When a robot arm is let down by hand with its brake open, it can run past its range. A cushion on each side of two lugs should meet the fixed stop before metal does.

- Lug: face 58 mm high, flat over 50 mm between edges rounded to 4 mm, with an M8 thread at mid-height, 24 mm from the nearer side edge.
- Stop: flat iron face, parallel at contact, 44 mm from the lug's face at the end of the range. The cushion may touch only about 2° later, at a radius of 222 to 238 mm.
- Speed in service: up to 90°/s, though the controller should stop the arm first.
- Worst push, with the drive at its peak of 13,500 N m: 57 kN.
- Weight alone, with the arm stretched out under full load and its brake open: up to 6,400 N m, or 27 kN.
- Oil mist, water and release agent.
- Four per robot, so 3,200 a year.

Two degrees at 238 mm is 8 mm, which leaves 36 mm for the cushion's height. NBR stands oil, and compression moulding suits a thick block at 3,200 a year.

The block tapers from 40 × 54 mm at the lug to 30 × 44 mm at the stop. It fits the lug's face, though its outer 2 mm at top and bottom stand over the rounded edges, with a gap of up to 0.5 mm. It leaves the mould easily and starts soft. One M8 screw holds it through a 12 mm floor; a steel sleeve in that floor takes the screw's force, so the rubber isn't crushed by tightening. The sleeve, 10 mm outside and 8.2 mm inside, has only 26 mm² of steel. The screw must therefore be tightened to just 8 N m, with locking compound: that is about 5 kN, or 190 MPa. At the full torque of a class 12.9 screw, about 29 kN would crush the sleeve at 1,100 MPa. The screw's head lies in a well, 16 mm below the end, and the well widens outwards for draft.

The 57 kN can't be met in rubber: on about 1,100 mm², just below the rounded end, it would be 52 MPa. Nor can the 27 kN of a laden arm, at 24 MPa. Under either, the block gives way until the stop reaches the screw's head. Even without load, a level upper arm weighs on the elbow with about 1,800 N m: 5,600 N m laden, less 3,800 N m for the load of 235 kg. That is 8 kN at 222 mm, or 7 MPa, which can also squash the block down to the screw's head. It cushions only a slow overrun of an arm whose weight is held, so the arm must hang from a hoist, laden or not, before a brake is opened. When the stop strikes the screw's head, the thin sleeve can yield and leave the screw loose. The block must be checked after any hard blow, and its sleeve and screw renewed.

The model, in CadQuery:

```python
"""Damper."""

import cadquery as cq

DAMPER_H = 36


def oblong(w, h, r):
    """A rectangle with round corners."""
    return cq.Sketch().rect(w, h).vertices().fillet(r)


DAMPER_FLOOR = 12

damper = (
    cq.Workplane("XY")
    .placeSketch(
        oblong(40, 54, 9),
        oblong(30, 44, 4).moved(cq.Location(cq.Vector(0, 0, DAMPER_H))),
    )
    .loft(ruled=True)
    .faces(">Z")
    .edges()
    .fillet(3)
)

bore = (
    cq.Workplane("XZ")
    .polyline([(0, 0), (4.7, 0), (4.95, DAMPER_FLOOR), (8, DAMPER_FLOOR), (9, DAMPER_H), (0, DAMPER_H)])
    .close()
    .revolve(360, (0, 0, 0), (0, 1, 0))
)

result = damper.cut(bore)
```
